- Holds a horizontal cross member square to an upright post, in the end frame of a small indoor test ladder.
- The cross member's end butts against the post's inner face. The bracket sits in the corner below it.
- Both are 30 mm square aluminium profiles. Each has a 6.2 mm slot along the middle of the face, taking M5 slot nuts 17 mm long.
- Worst load: the frame racks sideways and puts about 15 N m on the corner.
- It must go on with a hex key, from inside the frame.
- Eight a year.

The corner has to resist 15 N m of racking, and eight pieces a year should come from stock. I saw 25 mm slices off a 6 mm thick equal aluminium angle with 76 mm legs. They sit inside the 30 mm profile face.

Each leg has two 5.5 mm holes, 19 and 57 mm from the corner. That is 19 mm from either end of the leg, so one drilling jig does both legs. The 38 mm between them leaves room for two 17 mm slot nuts, and the inner screw head clears the other leg by 8 mm. I ask the frame's designer for M5 × 14 screws here instead of M5 × 12, since the 6 mm leg would leave the shorter ones under 4 mm of thread in the nuts.

When the joint opens at the bottom, it turns about the cross member's top edge. The nearer post screw then pulls with 15 N m / 49 mm = 306 N. At the root of the leg, 13 mm away, that bends the 25 × 6 mm section to about 27 N/mm², low for 6063-T6.

The same racking closes the corner at the other post. There the joint opens at the top, where nothing ties it, and the leg carries the whole 15 N m. That is 100 N/mm² in the full section and 128 N/mm² at the inner hole, where 19.5 mm of the width is left. 6063-T6 yields at about 170 N/mm². A 5 mm angle would reach about 185 N/mm² at the hole, some 9% over, so the angle is 6 mm thick. Tumbling takes off the saw burrs.

CAD program (CadQuery, mm):

```python
"""Angle bracket."""

import cadquery as cq

M5_CLEAR = 5.5
BRACKET_LEG, BRACKET_T, BRACKET_W, BRACKET_HOLES = 76, 6, 25, (19, 57)
leg = BRACKET_LEG

bracket = (
    cq.Workplane("XY")
    .polyline([(0, 0), (leg, 0), (leg, BRACKET_T), (BRACKET_T, BRACKET_T), (BRACKET_T, leg), (0, leg)])
    .close()
    .extrude(BRACKET_W / 2, both=True)
)
for plane in ("XZ", "YZ"):
    holes = (
        cq.Workplane(plane)
        .pushPoints([(at, 0) for at in BRACKET_HOLES])
        .circle(M5_CLEAR / 2)
        .extrude(BRACKET_T, both=True)
    )
    bracket = bracket.cut(holes)

result = bracket
```
